Three circuit boards on the sprayer need the same lid: a case that closes onto a flat metal plate, keeps water out and sheds heat.

Heights are from the plate, positions from the case's centre. The board is 114 × 72 × 1.6 mm, its underside at 7.4 mm, with M3 screws from below at x ±51, y ±30. Two D-sub headers (shell size C) stand 10.5 mm above the board at y ±27. They are screwed at x ±31.75 and reach out through the case. The outside plugs seal on its face and are 15.5 mm wide. M4 threads in the plate sit at x ±71. The seal is a 3 mm foam gasket that works best squeezed by a third.

One board has a barometer, so the inside must follow the outside air pressure through a screw-in M6 × 0.75 membrane vent. Room: 160 × 90 mm. Total 3,000 a year.

Heat, sealing faces and screw posts in one piece call for a die casting, here A380 with 2.5 mm walls. Draft is 2.5° on the body.

The body measures 126 × 84 mm, which leaves about 3 mm round the board. Its roof lies directly on the headers, so their screws pull the connectors tight to the metal. Four posts reach down to the board for the M3 screws.

The outer roof stays flat where the plugs seal. Between the two rows there is room for five fins, 7 mm high and 96 mm long. The vent's thread is at x 45, y 23, beyond the end of a connector.

An ear at each end takes an M4 screw. Under each ear a pad stands 2 mm proud of the rim and stops on the plate. However hard the screws are turned, the 3 mm gasket is squeezed to 2 mm and no further.

The model, in build123d:

```python
"""Board case. Here z = 0 is its rim, which stands 2 mm above the plate."""

from collections import namedtuple
from functools import cache
from math import acos, radians, sin, tan
from build123d import *

SIDES = (1, -1)
BOARD_T = 1.6
CASE, CASE_H, CASE_WALL, CASE_FIN, CASE_EAR = (126, 84), 20, 2.5, (96, 7), 71
CASE_LIFT = 2
BREATHER_AT = (45, 23)
BREATHER_D = 6
BREATHER_PITCH = 0.75
CASE_BOARD_Z = 5.4
CASE_BOLTS = [(i * 51, j * 30) for i in SIDES for j in SIDES]
PLUG_ROW = 27
D_SHELL = (56.2, 9.2, 5.9)
D_BOLT = 31.75
PITCH = {3: 0.5, 4: 0.7, 5: 0.8, 6: 1, 8: 1.25, 10: 1.5, 12: 1.75}
Z = Vector(0, 0, 1)
CUT = Mode.SUBTRACT
Bore = namedtuple("Bore", "at along d depth tap thread ream pitch sink", defaults=(0, 0, 0, 0, 0))


def tapped(at, along, size, thread, depth=None):
    return Bore(at, along, round(size - PITCH[size] + 0.01, 1), depth or thread + 2.5 * PITCH[size], size, thread)


def drill(holes):
    """Cuts holes, each with its drill point, into the piece that is being built."""
    tools = []
    for hole in holes:
        r = (hole.ream or hole.d) / 2
        mouth = [(hole.tap / 2, 0), (hole.tap / 2, hole.thread), (r, hole.thread)] if hole.tap else [(r, 0)]
        if hole.sink:
            mouth = [(hole.sink / 2, 0), (r, hole.sink / 2 - r)]
        tool = Solid.revolve(Plane.XZ * outline([(0, 0), *mouth, (r, hole.depth), (0, hole.depth + 0.6 * r)]), 360, Axis.Z)
        tools.append(Plane(hole.at, z_dir=hole.along) * tool)
    add(tools, mode=CUT)


def outline(corners):
    """A flat face through corners (x, y) or (x, y, radius)."""
    points, turns = [Vector(c[0], c[1]) for c in corners], []
    for k, corner in enumerate(corners):
        here, radius = points[k], corner[2] if len(corner) > 2 else 0
        back, on = (points[k - 1] - here).normalized(), (points[(k + 1) % len(points)] - here).normalized()
        half = acos(max(-1, min(1, back.dot(on)))) / 2
        leg = radius / tan(half) if radius else 0
        turns.append((here + back * leg, here + (back + on).normalized() * (radius / sin(half) - radius) if radius else None, here + on * leg))
    edges = []
    for (start, middle, end), following in zip(turns, turns[1:] + turns[:1]):
        if middle is not None:
            edges.append(Edge.make_three_point_arc(start, middle, end))
        if (following[0] - end).length > 1e-5:
            edges.append(Edge.make_line(end, following[0]))
    face = Face(Wire(edges))
    return face if face.normal_at().Z > 0 else Face(Wire([e.reversed() for e in edges[::-1]]))


def both_sides(half):
    """The corners of an outline that is symmetric about x = 0."""
    return [*half, *[(-c[0], *c[1:]) for c in half[::-1] if c[0]]]


def rectangle(x0, x1, y0, y1, radius=0):
    return [(x0, y0, radius), (x1, y0, radius), (x1, y1, radius), (x0, y1, radius)]


def centred(length, width, radius=0):
    return rectangle(-length / 2, length / 2, -width / 2, width / 2, radius)


def raise_up(corners, z0, z1, draft=0, mode=Mode.ADD, plane=Plane.XY, at=(Location(),)):
    """Extrudes an outline from z0 to z1, once for each place; with draft it narrows on the way."""
    faces = [place * (plane.offset(z0) * outline(corners)) for place in at]
    extrude([face if z1 > z0 else -face for face in faces], abs(z1 - z0), taper=draft, mode=mode)


def around(count):
    return [Rot(0, 0, 360 * k / count) for k in range(count)]


def post(d, z0, z1, draft=0, mode=Mode.ADD, at=((0, 0),)):
    """Round posts or holes, d across at z0."""
    profile = [(0, z0), (d / 2, z0), (d / 2 - abs(z1 - z0) * tan(radians(draft)), z1), (0, z1)]
    add([Pos(x, y) * Solid.revolve(Plane.XZ * outline(profile), 360, Axis.Z) for x, y in at], mode=mode)


def spot(frame, x, y, z):
    return (frame * Pos(x, y, z)).position


ROWS = [turn * Pos(0, -PLUG_ROW) for turn in around(2)]
CASE_HOLES = [*[tapped((x, y, CASE_BOARD_Z + BOARD_T), Z, 3, 7.5, 9.5) for x, y in CASE_BOLTS],
              *[Bore(spot(row, side * D_BOLT, 0, CASE_H), -Z, 3.2, CASE_WALL + 1) for row in ROWS for side in SIDES],
              Bore((*BREATHER_AT, CASE_H), -Z, 5.2, CASE_WALL + 4, BREATHER_D, CASE_WALL + 2, pitch=BREATHER_PITCH)]
CASE_EARS, D_BOLTS = ([(side * x, 0) for side in SIDES] for x in (CASE_EAR, D_BOLT))


def d_shell(play=0):
    x, y = (size / 2 + play for size in D_SHELL[:2])
    return both_sides([(x - 2 * y * tan(radians(10)), -y, 2.5 + play), (x, y, 2.5 + play)])


@cache
def case_body(wall=0):
    with BuildPart() as body:
        raise_up(centred(CASE[0] - 2 * wall, CASE[1] - 2 * wall, 7 - wall), 0, CASE_H - wall, 2.5)
        fillet(body.edges().group_by(Axis.Z)[-1], 3.5 - wall)
    return body.part


@cache
def board_case_casting():
    with BuildPart() as case:
        add(case_body())
        raise_up(centred(2 * CASE_EAR + 14, 16, 7), 0, 3, 3)
        add(case_body(CASE_WALL), mode=CUT)
        post(10, 0, -CASE_LIFT, 3, at=CASE_EARS)
        raise_up(centred(CASE_FIN[0], 2.6), CASE_H, CASE_H + CASE_FIN[1], 3, at=[Pos(0, 7 * k) for k in range(-2, 3)])
        post(7.6, CASE_H - 2, CASE_BOARD_Z + BOARD_T, 2.5, at=CASE_BOLTS)
        raise_up(d_shell(0.25), CASE_H - CASE_WALL, CASE_H, -3, CUT, at=ROWS)
        post(4.5, -CASE_LIFT, 3, -3, CUT, CASE_EARS)
    return case.part


@cache
def make_board_case():
    with BuildPart() as case:
        add(board_case_casting())
        drill(CASE_HOLES)
    return case.part


result = make_board_case()
```
